- Joins the steering motor to the head of a kingpin's bearing housing, and ties that head to the wall behind it.
- Datum: the kingpin's axis; y runs toward the wall.
- Housing head: 70 mm pilot, six M5 threads on an 85 mm circle.
- Motor with reducer, hung from below: 40 mm pilot, four M5 threads on a 52 mm circle. Its 20-tooth pinion drives a 60-tooth gear on the kingpin, module 2.
- Wall face at y = 126, not accurate because it is welded; a shim of about 2 mm fills the gap. Screws come through it at x = -38, 0 and 38.
- An electronics case begins at x = 55, and an arm plate at x = -90.
- An encoder bracket needs two M4 threads at x = -80, y = ±12.
- A 6 mm pin under the gear, at 52 mm radius, needs a fixed stop.
- Loads: 90 N m steering torque; 1.3 kN at the housing's head, three times that in blows. 120 a year.

Gear centres come first: 2 x (60 + 20) / 2 = 80 mm. Both pilots are therefore bored in one set-up, in a plate laser cut from 10 mm 6061-T6. Their lower edges are chamfered to lead in housing and reducer.

The thickness serves the tie. Three M5 threads, 14 mm deep, enter the back edge at mid-height and leave 2.5 mm of metal on each side. In tension the plate hardly works: 3.9 kN over the 64 x 10 mm left beside the motor's pilot is 6 MPa.

The back edge is at y = 124, which leaves 2 mm for the shim. The plate is 104 mm wide, 3 mm clear of the electronics case. Only a tab reaches out to x = -88, for the bracket.

An 8 mm dowel, pressed in at y = 52, is the stop. 90 N m on that radius is 1.7 kN. The two pins meet after about 172° of turn from the opposite side.

CAD program (build123d, mm):

```python
"""Drive deck. Sets the gears' centres, and ties the housing's head to the back wall."""

import math
from build123d import *

PLATE = 4
BACK_Y = 130
HOUSING_D = 98
HOUSING_PILOT = 70
HOUSING_PCD = 85
DECK_T = 10
DECK_HALF = 52
DECK_TIE_XS = (-38, 0, 38)
DECK_TAB_X = -88
TIE_THREAD = 14
SHIM_T = 2
DECK_BACK = BACK_Y - PLATE - SHIM_T
MODULE = 2
GEAR_TEETH = 60
PINION_TEETH = 20
CENTRES = MODULE * (GEAR_TEETH + PINION_TEETH) / 2
REDUCER_PILOT = 40
REDUCER_PCD = 52
STOP_R = 52
DECK_PIN = 8
GEAR_PIN = 6
CROWN_PIN = 6
BRACKET_W = 48
BRACKET_SCREWS = [(-80, -12), (-80, 12)]
STATOR_PIN = 3
PRESS = 0.02
LEAD_IN = 0.5
DECK_PIN_HOLE, GEAR_PIN_HOLE, CROWN_PIN_HOLE, STATOR_PIN_HOLE = (d - PRESS for d in (DECK_PIN, GEAR_PIN, CROWN_PIN, STATOR_PIN))
TAP_DRILL = {3: 2.5, 4: 3.3, 5: 4.2, 6: 5, 8: 6.8, 10: 8.5}
CLEARANCE = {3: 3.4, 4: 4.5, 5: 5.5, 6: 6.6, 8: 9, 10: 11}
DRILL_POINT = 0.3


def around(pcd, count, start=0):
    return [(pcd / 2 * math.cos(a), pcd / 2 * math.sin(a)) for a in (math.radians(start + 360 * k / count) for k in range(count))]


def facing(point, way):
    return Plane(origin=point, z_dir=way).location


def outline(points, plane=Plane.XY, corner=fillet):
    """A face through the points; a third number rounds or chamfers that corner."""
    area = sum(a[0] * b[1] - a[1] * b[0] for a, b in zip(points, [*points[1:], points[0]]))
    with BuildSketch(plane) as sketch:
        Polygon(*[p[:2] for p in (points if area > 0 else points[::-1])], align=None)
        for u, v, size in (p for p in points if len(p) == 3):
            corner(sketch.vertices().sort_by_distance((u, v, 0))[0], size)
    return sketch.sketch


def half_section(*points):
    """The (r, z) section of a round piece; a third number chamfers that corner."""
    return outline(points, Plane.XZ, chamfer)


def tapped(d, depth, more=4):
    """A blind thread from the origin down, with its drilled run-out."""
    core = TAP_DRILL[d] / 2
    with BuildPart() as hole:
        revolve(half_section((0, 0), (d / 2, 0), (d / 2, -depth), (core, -depth), (core, -depth - more), (0, -depth - more - 2 * core * DRILL_POINT)))
    return hole.part


HOUSING_HOLES = around(HOUSING_PCD, 6)  # over the M5 threads in the housing's head
DECK_SCREWS = HOUSING_HOLES + [(x, CENTRES + y) for x, y in around(REDUCER_PCD, 4, 45)]

back, front, tab = DECK_BACK, -HOUSING_D / 2 - 2, BRACKET_W / 2
with BuildPart() as deck:
    with BuildSketch():
        add(outline([(DECK_HALF, back, 2), (-DECK_HALF, back, 2), (-DECK_HALF, tab, 8), (DECK_TAB_X, tab, 3), (DECK_TAB_X, -tab, 3), (-DECK_HALF, -tab, 6),
                     (-DECK_HALF / 2 - 6, front, 15), (DECK_HALF, front, 45)]))
        Circle(HOUSING_PILOT / 2, mode=Mode.SUBTRACT)
        for places, d in (([(0, CENTRES)], REDUCER_PILOT), (DECK_SCREWS, CLEARANCE[5]), ([(0, STOP_R)], DECK_PIN_HOLE), (BRACKET_SCREWS, 4)):
            with Locations(*places):
                Circle(d / 2, mode=Mode.SUBTRACT)
    extrude(amount=DECK_T)
    chamfer([e for e in deck.edges().group_by(Axis.Z)[0].filter_by(GeomType.CIRCLE) if e.is_closed and e.radius > REDUCER_PILOT / 3], LEAD_IN)
    with Locations(*[facing((x, back, DECK_T / 2), (0, 1, 0)) for x in DECK_TIE_XS]):
        add(tapped(5, TIE_THREAD), mode=Mode.SUBTRACT)

result = deck.part
```
